This shaft turns a toy's arm and must let it slip when a child holds or forces it. Heights are from the case's underside. The lower bearing is a 5.75 mm bore from 1.5 to 6 mm, the upper one a 6.55 mm bore from 29.7 to 32.4 mm. A loose acetal gear drives the shaft: its 6.3 mm bore runs from 6 to 13.2 mm, and above that a cup of 8.2 mm radius, open at 16.2 mm, has 24 V-notches of 90°, 0.75 mm deep. The arm's foot rests at 33 mm; its socket is 4.5 mm square and 8 mm deep, with grip ribs at the far end. The arm needs 45 mN·m, at about 41 rpm. Slip should come between 100 and 200 mN·m, in both directions. Between 16.2 and 29 mm there is room to a radius of 10 mm. Quantity: 50,000 a year.

A clutch usually takes a spring and a separate hub. Acetal is springy and slides well, so one moulding can be shaft, clutch and square.

Four fingers hang from a flange at 26.8 mm down into the gear's cup. Each is about 5 mm wide and 1.4 mm thick, and its nub sits 11.9 mm below the root. With a modulus of 2,700 MPa its stiffness is 3 × 2700 × 1.14 / 11.9³ = 5.5 N/mm, so 0.5 mm of lift takes 2.8 N. On greased 45° flanks, with a friction of 0.15, four fingers slip at 4 × 2.8 × 8.5 × 1.35 = 130 mN·m. Dry, acetal on acetal rubs at about 0.3 to 0.4, and slip would come at 177 to 222 mN·m, which can pass the 200 allowed. So the gear's notches must be greased before the case is closed. The V is symmetric, so both directions slip alike.

The journals are 5.6 and 6.4 mm, 0.15 mm under their bores, and far apart to keep the arm level. The 4.4 mm square sees about 8 MPa of shear at slip. A 3.4 mm bore up the shaft and 1.8 mm through the square keep the walls under 3 mm.

CAD program (build123d, mm):

```python
"""Output shaft. Hollow shaft, clutch fingers and square in one; its heights are the gearbox's."""

from math import radians, tan
from build123d import *

CUT, KEEP = Mode.SUBTRACT, Mode.INTERSECT
DRAFT, FINE_DRAFT, SHUT_DRAFT = 1, 0.6, 3  # walls; ribs and bores; where steel shuts on steel
CASE_WALL = 1.5
JOURNAL_D, TOP_JOURNAL_D, OUTPUT_SHAFT_D, THRUST_Z, NECK_Z = 5.6, 6.4, 8.2, 6, 29.4
SQUARE = 4.4
SQUARE_Z = 33
SQUARE_L = 7.5
CLUTCH_R = 8.2
CLUTCH_FLOOR = 13.2
CLUTCH_TOP = 16.2
NOTCH_H = 0.75
PAWLS, PAWL_W, PAWL_T, PAWL_GAP, PAWL_FOOT, PAWL_ROOT, PAWL_FLANGE_T = 4, 5, 1.4, 0.2, 13.6, 26.8, 2
GEAR_SEAT_D = 6.2


def lean(height, angle=DRAFT):
    """How far a drafted wall moves over that height."""
    return height * tan(radians(angle))


def rounded(width, length, radius, at=(0, 0)):
    with BuildSketch() as sketch:
        with Locations(at):
            RectangleRounded(width, length, radius) if radius else Rectangle(width, length)
    return sketch.sketch


def outline(*corners):
    """A polygon of (x, y) corners; (x, y, radius) rounds one."""
    twice_area = sum(a[0] * b[1] - a[1] * b[0] for a, b in zip(corners, corners[1:] + corners[:1]))
    with BuildSketch() as sketch:
        Polygon(*[c[:2] for c in corners[::1 if twice_area > 0 else -1]], align=None)
        for x, y, radius in (c for c in corners if len(c) > 2):
            fillet(sketch.vertices().sort_by_distance((x, y, 0))[0], radius)
    return sketch.sketch


def taper(sketch, start, end, angle=DRAFT, edge=0, mode=Mode.ADD):
    """Feature: the sketch at height start, drafted so that it narrows toward height end, where its edge may be rounded."""
    with BuildPart() as feature:
        extrude(sketch, abs(end - start), dir=(0, 0, 1))
        if angle:
            draft(feature.faces().sort_by(Axis.Z)[1:-1], Plane.XY, angle)
        if edge:
            fillet(feature.edges().group_by(Axis.Z)[-1], edge)
        if end < start:
            mirror(about=Plane.XY, mode=Mode.REPLACE)
    add(feature.part.moved(Pos(Z=start)), mode=mode)


def turn(*profile, axis=Axis.Z, mode=Mode.ADD):
    """Feature: a profile of (radius, height) corners revolved about z or y."""
    with BuildPart() as feature:
        revolve((Plane.XZ if axis == Axis.Z else Plane.XY) * outline(*profile), axis)
    add(feature.part, mode=mode)


def peg(diameter, start, end, angle=FINE_DRAFT, tip=0, axis=Axis.Z, mode=Mode.ADD):
    """Feature: a round boss, pin or cored hole that narrows from start to end; tip chamfers its end."""
    r, way = diameter / 2 - lean(abs(end - start), angle), 1 if end > start else -1
    nose = [(r, end - way * tip), (r - tip, end)] if tip else [(r, end)]
    turn((0, start), (diameter / 2, start), *nose, (0, end), axis=axis, mode=mode)


def square_outline(size):
    return rounded(size, size, 0.5)


def ratchet_tooth(tip_radius):
    """A V of 90 degrees on +x: a notch of the clutch, or the nub that lies in it."""
    apex, half = CLUTCH_R + NOTCH_H, 2 * NOTCH_H
    return outline((apex - half, -half), (apex, 0, tip_radius), (apex - half, half))


outer, top = CLUTCH_R - PAWL_GAP, PAWL_ROOT + PAWL_FLANGE_T
inner = outer - PAWL_T
with BuildPart() as fingers:
    turn((inner, PAWL_FOOT), (outer, PAWL_FOOT), (outer - lean(top - PAWL_FOOT, SHUT_DRAFT), top, 1), (0, top), (0, PAWL_ROOT),
         (inner - lean(PAWL_ROOT - PAWL_FOOT, SHUT_DRAFT), PAWL_ROOT, 0.5))
    with BuildPart(mode=KEEP):
        with PolarLocations(0, PAWLS // 2, 0, 180):
            taper(rounded(3 * CLUTCH_R, PAWL_W + 0.2, 0), PAWL_FOOT, top, FINE_DRAFT)
        peg(2 * (inner - lean(PAWL_ROOT - PAWL_FOOT, SHUT_DRAFT)), PAWL_ROOT, top, SHUT_DRAFT)
    with BuildSketch(Plane.XY.offset(PAWL_FOOT)):
        with PolarLocations(0, PAWLS):
            add(ratchet_tooth(0.3))
    extrude(amount=CLUTCH_TOP - PAWL_FOOT)
with BuildPart() as shaft:
    add(fingers.part)
    peg(OUTPUT_SHAFT_D, PAWL_ROOT, NECK_Z)
    peg(OUTPUT_SHAFT_D, PAWL_ROOT, CLUTCH_FLOOR)
    peg(GEAR_SEAT_D, CLUTCH_FLOOR, THRUST_Z + 0.3, tip=0.2)
    peg(JOURNAL_D, THRUST_Z + 0.3, CASE_WALL + 0.5, tip=0.3)
    peg(TOP_JOURNAL_D, NECK_Z, SQUARE_Z, tip=0.2)
    taper(square_outline(SQUARE), SQUARE_Z, SQUARE_Z + SQUARE_L, FINE_DRAFT, 0.3)
    peg(3.4, CASE_WALL + 0.5, NECK_Z, mode=CUT)
    peg(1.8, SQUARE_Z + SQUARE_L, NECK_Z, mode=CUT)

result = shaft.part
```
